This housing joins a robot's rolling forearm to its tilting tool end; 600 a year. Its mass hangs far out, so keep it light. Datum: wrist centre; x forward, y left, z up, mm.

- Forearm: face x −740, spigot 120, sixteen M8 and an 8 dowel on 186. The wrist must come off from outside.
- Tool end: tilts ±130° about y; 184 across, 186 wide, with a 200 disc 170–200 out along the tool's axis, whose rim swings at radius 224.
- Tilt bearings: taper cups 121.44 across, from y ±104 outwards. Shaft seals: 100 across and 6 wide inside both cups, 130 across and 8 wide outside the left one.
- Ends of the tilt: a 20 × 5 buffer with M6 stud at each.
- Right side, in oil: 198 gear on the tilt axis, idler at x −160.5 on a 44 eccentric spigot, pinion at x −255.
- Gearhead: flange 112 at y −96, 72 eccentric bush, eight M8 on 96. Its 130-square motor lies behind it.
- Covers: y ±145, M6.
- Cables: from forearm to left side, held by a saddle with M8 stud in the neck.
- Calibration gauge: 8 mm holes under the neck flange and in the left cheek.

Peaks: 1,600 Nm tilt, 1,800 Nm roll. Splash, 45 °C air.

Aluminium A356 weighs well under half as much as iron, and sand cores can form the closed rooms. The casting is milled on both cheeks and at the neck, and the bearing seats are finish-bored.

The inside is split by use: gears in oil on the right, cables on the left, and the motor between them. A window in the left wall lets motor and gearhead in. The top and bottom walls are about 11 mm thick.

At peak both meshes push the idler the same way: 2 × 1,600 / 0.096 = 33 kN on its pin. Its bore sees an estimated 105 MPa and the alloy yields at 85 as cast, so T6 precedes milling.

The bearing seats are 0.08 mm under the cups' size, so the aluminium still grips when warm. A V-shaped throat and a relief clear the tool disc at both ends of the tilt. The neck flange is 29 mm thick and takes its screws from the front.

CAD program (build123d, mm):

```python
"""Wrist housing."""

import math
from collections import namedtuple
from functools import cache
from build123d import *

Facing = namedtuple("Facing", "name way level spot d inner height", defaults=(0, 5))
Flat = namedtuple("Flat", "name way level low high corner height", defaults=(31.5, 5))
Bore = namedtuple("Bore", "name way level spot d depth cored", defaults=(0,))
Mouth = namedtuple("Mouth", "name way level spot d")  # the lead-in at the far end of a bore, where an O-ring enters
BackFace = namedtuple("BackFace", "name way level spot d inner width")  # the far side of a flange, faced by a disc cutter
Slot = namedtuple("Slot", "name way level spot width length depth angle")
SpotFaces = namedtuple("SpotFaces", "name way level spots d height")
Drilled = namedtuple("Drilled", "name way level spots d depth")
Reamed = namedtuple("Reamed", "name way level spots d depth")
Tapped = namedtuple("Tapped", "name way level spots d depth fine", defaults=(0,))
Round = namedtuple("Round", "outside bore chamfer leads", defaults=((), 0.4, ()))  # steps (diameter, up to z), from z = 0
Eccentric = namedtuple("Eccentric", "d length inside", defaults=(False,))  # the first step or the bore of a round piece, ground off its axis
Teeth = namedtuple("Teeth", "module count start end backlash")  # backlash: this gear's half
Ring = namedtuple("Ring", "bore outside width")
WAYS = {"+X": (1, 0, 0), "-X": (-1, 0, 0), "+Y": (0, 1, 0), "-Y": (0, -1, 0), "+Z": (0, 0, 1), "-Z": (0, 0, -1)}
PITCH = {3: 0.5, 4: 0.7, 5: 0.8, 6: 1, 8: 1.25, 10: 1.5, 12: 1.75, 16: 2, 20: 2.5}
CLEAR = {3: 3.4, 4: 4.5, 5: 5.5, 6: 6.6, 8: 9, 10: 11, 12: 13.5, 16: 17.5}
CENTRE = (0, 0)
CUT = Mode.SUBTRACT


def polar(radius, angle, centre=CENTRE):
    return centre[0] + radius * math.cos(math.radians(angle)), centre[1] + radius * math.sin(math.radians(angle))


def heading(a, b):
    return math.degrees(math.atan2(b[1] - a[1], b[0] - a[0]))


def swung(spot, angle, centre=CENTRE):
    return polar(math.hypot(*spot[:2]), heading(CENTRE, spot) + angle, centre) + tuple(spot[2:])


def circle_of(d, count, start=0, centre=CENTRE, skip=()):
    return tuple(polar(d / 2, start + 360 * k / count, centre) for k in range(count) if k not in skip)


def both_sides(*spots):
    """The spots and their mirror images, in order round an outline."""
    return (*((u, -v, *r) for u, v, *r in spots), *spots[::-1])


def box(width, height, radius, centre=CENTRE):
    return tuple((centre[0] + u * width / 2, centre[1] + v * height / 2, radius) for u, v in ((-1, -1), (1, -1), (1, 1), (-1, 1)))


def centres(a, b):
    return a.module * (a.count + b.count) / 2


FOREARM = 887
RANGES = {1: (-170, 170), 2: (-65, 140), 3: (-180, 70), 4: (-300, 300), 5: (-130, 130), 6: (-360, 360)}
STOCK = 4  # machining stock on castings
BACKLASH_5 = 0.015
THROW = 0.2  # of the eccentrics by which the meshes of axis 5 are set; they are drawn at mid-travel
GASKET = 1.2
TOOLING_D = 6.6  # holes by which a casting is held for machining
BEARINGS = {"32926": Ring(130, 180, 32), "32924": Ring(120, 165, 29), "LL217849": Ring(88.9, 121.44, 15.08),
            "3208": Ring(40, 80, 30.2), "NJ205": Ring(25, 52, 15), "6005": Ring(25, 47, 12), "6004": Ring(20, 42, 12)}
SEALS = {"frame": Ring(100, 120, 12), "tube": Ring(210, 240, 15), "sleeve": Ring(85, 105, 10), "tilt": Ring(85, 100, 6),
         "trunnion": Ring(110, 130, 8)}


def slip(d):
    """The milled hole that a large spigot slides into"""
    return round(d + (0.08 if d < 250 else 0.12), 2)


def zero_hole(axis, way, level, spot, depth=12):
    """One of the two holes, a link each, that the calibration gauge joins when the axis stands at zero"""
    return Reamed(f"zero of axis {axis}", way, level, (spot,), 8, depth)


def off_centre(spot):
    return spot[0], spot[1] + THROW


ZERO_4 = (158, 0)
ZERO_5 = (88, 0)
TUBE_AT = -141
FLOAT = 0.01
TUBE_FACE = 288
NECK_FACE = TUBE_AT + TUBE_FACE
NECK_FLANGE_D = 208
NECK_FLANGE = 29
NECK_SCREWS, NECK_DOWEL = circle_of(186, 16, 11.25), circle_of(186, 1)
NECK = NECK_FACE - FOREARM
CHEEK_R = 120
CHEEK_IN = 96
CHEEK_FLOOR = 116
CHEEK_OUT = 145
CHEEK = ((0, 0, CHEEK_R), (-300, 0, CHEEK_R), (-470, 38, 60), (-470, -38, 60), (-300, 0, CHEEK_R))
WRIST_ROWS = ((-610, 84, 84, 82), (-570, 103, 88, 76), (-530, 126, 94, 66), (-470, 138, 104, 58), (-390, 140, 116, 52),
              (-300, 140, 125, 48), (-200, 140, 126, 48), (-110, 140, 126, 48))  # x, half width, half height, corner radius
WRIST_ROOM = ((-604, 66, 66, 64), (-570, 88, 76, 64), (-535, 103, 81, 54), (-470, 103, 92, 44), (-390, 103, 105, 38), (-300, 103, 114, 34),
              (-232, 103, 113, 34), (-226, 103, 64, 30), (-205, 103, 44, 24), (-188, 103, 40, 24))  # leaves a wall of 11 mm
WRIST_WINDOW, NECK_BORE = both_sides((-502, 70, 26), (-235, 72, 20), (-196, 36, 20)), 112  # drive 5 and the cables go in here
THROAT = 100  # from the tool's axis at either end of its tilt
DISC_RELIEF = ((-200, 53, 10), (-216, 68, 10), (-216, 140))
WRIST_COVER_SCREWS = both_sides(polar(112, 22), polar(112, 68), (-90, 112), (-200, 112), (-310, 111), (-480, 87))
PINION_5_TEETH, IDLER_TEETH = Teeth(3, 20, 0, 32, BACKLASH_5), Teeth(3, 43, 3, 34, BACKLASH_5)
TILT_WHEEL_TEETH = Teeth(3, 64, 33, 64, BACKLASH_5)
IDLER_AT = (-centres(IDLER_TEETH, TILT_WHEEL_TEETH), 0)
GEARHEAD_AT = (IDLER_AT[0] - centres(PINION_5_TEETH, IDLER_TEETH), 0)
GEARHEAD_D, GEARHEAD_SCREWS, GEARHEAD_PILOT, GEARHEAD_SEAT = 112, circle_of(96, 8, 22.5), 62, -109
TILT_BEARING_AT = 104
TILT_BEARING = BEARINGS["LL217849"]
CUP_SEAT, CUP_BOSS = TILT_BEARING.outside - 0.08, 150  # the aluminium grips its cups up to 85 C
CUP_MOUTHS, BOSS_FACES = {-1: 119, 1: 122}, {-1: 119, 1: 130}  # right and left
BUSH_D = 72
BUSH_SEAT = -114
LOCK_SCREW = (6, 9, 8, 5.1)  # DIN 923: thread, its length, shoulder, its height
NOTCH_CIRCLE = 83
BUSH_LOCKS = tuple(polar(NOTCH_CIRCLE / 2, angle, off_centre(GEARHEAD_AT)) for angle in (180, 135))
IDLER_PIN = Round(((44.5, 11), (43, 14), (70, 19), (49, 21), (40.01, 51.2)), ((CLEAR[16], 51.2),), 0.8)
IDLER_ECCENTRIC = Eccentric(44 - FLOAT, 11)
IDLER_BOLT = (16, 90)
WRIST_SADDLE, WRIST_SADDLE_SEAT = Tapped("saddle", "-Z", -84, ((-615, -22),), 8, 36), -52
WRIST_ZERO = [zero_hole(4, "-Z", -NECK_FLANGE_D / 2, (ZERO_4[0] - FOREARM, 0), 10), zero_hole(5, "+Y", CHEEK_FLOOR, ZERO_5, 22)]
WRIST_TOOLING = [Drilled("tooling", "-Y", -CHEEK_FLOOR, both_sides((-480, 35), (-385, 50)), TOOLING_D, 15)]
WRIST_CUTS = [
    Bore("trunnion seal", "+Y", BOSS_FACES[1], CENTRE, SEALS["trunnion"].outside, SEALS["trunnion"].width, 92),
    *[cut for way, side in (("+Y", 1), ("-Y", -1))
      for cut in (Flat("cover face", way, side * (CHEEK_OUT - GASKET), (-545, -135), (135, 135)),
                  Facing("bearing boss", way, side * BOSS_FACES[side], CENTRE, CUP_BOSS + 8, 88),
                  Bore("tilt bearing", way, side * CUP_MOUTHS[side], CENTRE, CUP_SEAT, CUP_MOUTHS[side] - TILT_BEARING_AT, 92),
                  Bore("tilt seal", way, side * TILT_BEARING_AT, CENTRE, SEALS["tilt"].outside, 9, 92),
                  Tapped("cover screws", way, side * CHEEK_OUT, WRIST_COVER_SCREWS, 6, 15))],
    Facing("gearhead seat", "+Y", -CHEEK_IN, GEARHEAD_AT, GEARHEAD_D + 4),
    Facing("bush seat", "-Y", BUSH_SEAT, GEARHEAD_AT, 100, 0, 3),
    Bore("gearhead bush", "-Y", BUSH_SEAT, off_centre(GEARHEAD_AT), BUSH_D, 23, GEARHEAD_PILOT),
    Tapped("bush screw", "-Y", BUSH_SEAT, BUSH_LOCKS, LOCK_SCREW[0], 11),
    SpotFaces("gearhead screw seats", "-Y", GEARHEAD_SEAT, tuple(swung(s, 0, GEARHEAD_AT) for s in GEARHEAD_SCREWS), 15, 8),
    Drilled("gearhead screws", "-Y", GEARHEAD_SEAT, tuple(swung(s, 0, GEARHEAD_AT) for s in GEARHEAD_SCREWS), CLEAR[8], 18),
    Facing("idler seat", "-Y", -114, IDLER_AT, 100, 0, 3),
    Bore("idler pin", "-Y", -114, off_centre(IDLER_AT), IDLER_ECCENTRIC.d + FLOAT, IDLER_PIN.outside[1][1] + 1),
    Tapped("idler screw", "-Y", -99, (off_centre(IDLER_AT),), IDLER_BOLT[0], 38),
    Facing("neck face", "-X", NECK, CENTRE, NECK_FLANGE_D + 8, 100),
    BackFace("neck screw seats", "-X", NECK + NECK_FLANGE, CENTRE, NECK_FLANGE_D + 8, 169, 6),
    Bore("tube spigot", "-X", NECK, CENTRE, slip(120), 7, NECK_BORE),
    Drilled("neck screws", "-X", NECK, NECK_SCREWS, CLEAR[8], NECK_FLANGE + 1),
    Reamed("dowel", "-X", NECK, NECK_DOWEL, 8, 11)]


def point(way, level, spot=CENTRE):
    k = "XYZ".index(way[-1])
    return (*spot[:k], level, *spot[k:])


def plane(way, level, spot=CENTRE):
    return Plane(point(way, level, spot), x_dir=(0, 1, 0) if way[1] == "X" else (1, 0, 0), z_dir=WAYS[way])


def on(way, level, spot=CENTRE, turn=0):
    return plane(way, level, spot).location * Rot(0, 0, turn)


def across(axis, level):
    """The sketch plane whose two coordinates are those of a spot."""
    return plane({"X": "+X", "Y": "-Y", "Z": "+Z"}[axis], level)


def chain(arcs):
    """A face bounded by arcs (three points) or corners (one point), with straight lines between them."""
    edges = []
    for here, after in zip(arcs, arcs[1:] + arcs[:1]):
        if len(here) == 3:
            edges.append(Edge.make_three_point_arc(*here))
        if (Vector(here[-1]) - Vector(after[0])).length > 1e-6:
            edges.append(Edge.make_line(here[-1], after[0]))
    return Face(Wire(edges))


def outline(corners, grow=0):
    """A polygon of corners (u, v) or (u, v, radius), anticlockwise, grown all round."""
    spots, arcs = [Vector(*c[:2]) for c in corners], []
    for k, corner in enumerate(corners):
        a, b = (spots[k] - spots[k - 1]).normalized(), (spots[(k + 1) % len(spots)] - spots[k]).normalized()
        tip = spots[k] + Vector(a.Y + b.Y, -a.X - b.X) * (grow / (1 + a.dot(b)))
        if len(corner) == 2:
            arcs.append((tip,))
            continue
        half = math.acos(a.dot(b)) / 2
        radius = max(corner[2] + math.copysign(1, a.cross(b).Z) * grow, 2)
        run = radius * math.tan(half)
        arcs.append((tip - a * run, tip + (b - a).normalized() * (radius / math.cos(half) - radius), tip + b * run))
    return chain(arcs)


def belt(circles, grow=0):
    """The outline of a belt laid anticlockwise round circles (u, v, radius)."""
    normals = [heading(a, b) - math.degrees(math.acos((a[2] - b[2]) / math.dist(a[:2], b[:2]))) for a, b in zip(circles, circles[1:] + circles[:1])]
    return chain([tuple(polar(c[2] + grow, normals[k - 1] + part * ((normals[k] - normals[k - 1]) % 360), c) for part in (0, 0.5, 1))
                  for k, c in enumerate(circles)])


def prism(axis, sketch, start, end, mode=Mode.ADD):
    extrude(across(axis, start) * sketch, end - start, dir=WAYS["+" + axis], mode=mode)


def lofted(axis, rows, mode=Mode.ADD, ruled=True):
    loft([across(axis, level) * sketch for level, sketch in rows], ruled=ruled, mode=mode)


def spun(profile):
    """A solid about Z from a closed profile of (diameter, z) or (diameter, z, corner radius)."""
    return Solid.revolve(Plane.XZ * outline([(d / 2, *rest) for d, *rest in profile]), 360, Axis.Z)


def turned(axis, profile, spots=(CENTRE,), mode=Mode.ADD):
    add([on("+" + axis, 0, spot) * spun(profile) for spot in spots], mode=mode)


def boss(axis, d, start, end, spots=(CENTRE,), mode=Mode.ADD, tip=None):
    turned(axis, [(0, start), (d, start), (tip or d, end), (0, end)], spots, mode)


def pitch_of(cut):
    return cut.fine or PITCH[cut.d]


def pilot_of(cut):
    """Diameter and full depth of the hole that is drilled for a feature."""
    if isinstance(cut, Tapped):
        return round(cut.d - pitch_of(cut) + 0.01, 1), cut.depth + 2 * pitch_of(cut)
    if isinstance(cut, Reamed):
        return cut.d - (0.2 if cut.d < 13 else 0.5), cut.depth + 1
    return cut.d, cut.depth


def slot_ends(cut):
    return circle_of(cut.length - cut.width, 2, cut.angle, cut.spot)


LEAD_IN, DRILL_POINT = 0.8, 0.3
MOUTH, LEAD_SLOPE = 1, math.tan(math.radians(30))  # lead-ins for O-rings and lips


def machine(cuts):
    """Takes faces, bores and holes out of the part that is being built."""
    tools = []
    for cut in cuts:
        if isinstance(cut, Flat):
            (u0, v0), (u1, v1) = cut.low, cut.high
            sketch = outline(box(u1 - u0, v1 - v0, cut.corner, ((u0 + u1) / 2, (v0 + v1) / 2)))
            tools.append(Solid.extrude(across(cut.way[1], cut.level) * sketch, Vector(WAYS[cut.way]) * cut.height))
            continue
        if isinstance(cut, Slot):
            sketch = belt([(*end, cut.width / 2) for end in slot_ends(cut)])
            tools.append(Solid.extrude(across(cut.way[1], cut.level) * sketch, Vector(WAYS[cut.way]) * -cut.depth))
            continue
        if isinstance(cut, Facing):
            profile = [(cut.inner, 0), (cut.d, 0), (cut.d, cut.height), (cut.inner, cut.height)]
        elif isinstance(cut, BackFace):
            profile = [(cut.inner, -cut.width), (cut.d, -cut.width), (cut.d, 0), (cut.inner, 0)]
        elif isinstance(cut, SpotFaces):
            profile = [(0, 0), (cut.d, 0), (cut.d, cut.height), (0, cut.height)]
        elif isinstance(cut, Mouth):
            profile = [(0, 0), (cut.d + 2 * MOUTH, 0), (cut.d - 2 * MOUTH, 2 * MOUTH / LEAD_SLOPE), (0, 2 * MOUTH / LEAD_SLOPE)]
        elif isinstance(cut, Bore):
            profile = [(0, -cut.depth), (cut.d, -cut.depth), (cut.d, -LEAD_IN), (cut.d + 2 * LEAD_IN, 0), (0, 0)]
        else:
            d, depth = pilot_of(cut)
            mouth = [(d, 0)] if d == cut.d else [(d, -cut.depth), (cut.d, -cut.depth), (cut.d, 0)]
            profile = [(0, -depth - DRILL_POINT * d), (d, -depth), *mouth, (0, 0)]
        tools += [on(cut.way, cut.level, spot) * spun(profile) for spot in (cut.spots if "spots" in cut._fields else [cut.spot])]
    add(tools, mode=CUT)


@cache
def wrist_casting():
    flank = [swung((reach, THROAT), RANGES[5][1]) for reach in (THROAT * math.tan(math.radians(RANGES[5][1] - 90)), 145)]
    with BuildPart() as wrist:
        lofted("X", [(x, outline(box(2 * w, 2 * h, r))) for x, w, h, r in WRIST_ROWS], ruled=False)
        turned("X", [(0, NECK - STOCK), (NECK_FLANGE_D, NECK - STOCK), (NECK_FLANGE_D, NECK + NECK_FLANGE + 2, 3), (166, NECK + NECK_FLANGE + 2, 5),
                     (166, -590), (160, -570), (0, -570)])
        for side in (-1, 1):
            lofted("Y", [(side * CHEEK_IN, belt(CHEEK, -7)), (side * (CHEEK_IN + 7), belt(CHEEK, -1)), (side * (CHEEK_OUT - GASKET + STOCK), belt(CHEEK))])
        prism("Y", outline([(*flank[0], 20), *both_sides((*flank[1], 10), *DISC_RELIEF, (140, 140))]), -CHEEK_IN, CHEEK_IN, CUT)
        for turn in (0, 180):  # the tool disc passes here
            prism("X", outline([swung(c, turn) for c in ((-95, 92), (95, 92), (112, 136), (-112, 136))]), DISC_RELIEF[-1][0], -100, CUT)
        lofted("X", [(x, outline(box(2 * w, 2 * h, r))) for x, w, h, r in WRIST_ROOM], CUT)
        turned("X", [(0, NECK - 10), (NECK_BORE, NECK - 10), (NECK_BORE, NECK + 24), (140, NECK + 70, 20), (140, -575), (0, -575)], mode=CUT)
        boss("Z", 30, -72, WRIST_SADDLE_SEAT, WRIST_SADDLE.spots, tip=28)
        prism("Y", belt(((0, 0, 103), (-250, 0, 98))), -CHEEK_FLOOR, -CHEEK_OUT - 10, CUT)  # gear chamber
        prism("Y", outline(both_sides((-508, 58, 30), (-362, 80, 20))), -CHEEK_FLOOR, -CHEEK_OUT - 10, CUT)
        prism("Y", belt(CHEEK, -18), CHEEK_FLOOR, CHEEK_OUT + 10, CUT)  # cable chamber
        prism("Y", outline(WRIST_WINDOW), 60, CHEEK_OUT, CUT)
        boss("Y", GEARHEAD_D + 3, -106, -CHEEK_IN + STOCK, [GEARHEAD_AT], tip=GEARHEAD_D)
        for side, face in BOSS_FACES.items():
            boss("Y", CUP_BOSS + 4, side * (CHEEK_FLOOR - 2), side * (face + STOCK), tip=CUP_BOSS)
        boss("Y", GEARHEAD_PILOT, -125, -85, [GEARHEAD_AT], CUT)
        boss("Y", 92, -CHEEK_OUT, CHEEK_OUT, mode=CUT)
    return wrist.part


PAD_SEATS = [Plane(point("Y", 0, swung((130, side * THROAT), side * RANGES[5][1])), x_dir=(0, 1, 0), z_dir=point("Y", 0, swung((0, -side), side * RANGES[5][1])))
             for side in (-1, 1)]
PAD_THREAD = Tapped("damper", "+Z", 0, (CENTRE,), 6, 10)

d, depth = pilot_of(PAD_THREAD)
hole = spun([(0, -depth), (d, -depth), (d, -PAD_THREAD.depth), (PAD_THREAD.d, -PAD_THREAD.depth), (PAD_THREAD.d, 1), (0, 1)])
with BuildPart() as wrist:
    add(wrist_casting())
    machine([*WRIST_TOOLING, *WRIST_CUTS, WRIST_SADDLE, *WRIST_ZERO])
    add([seat * hole for seat in PAD_SEATS], mode=CUT)

result = wrist.part
```
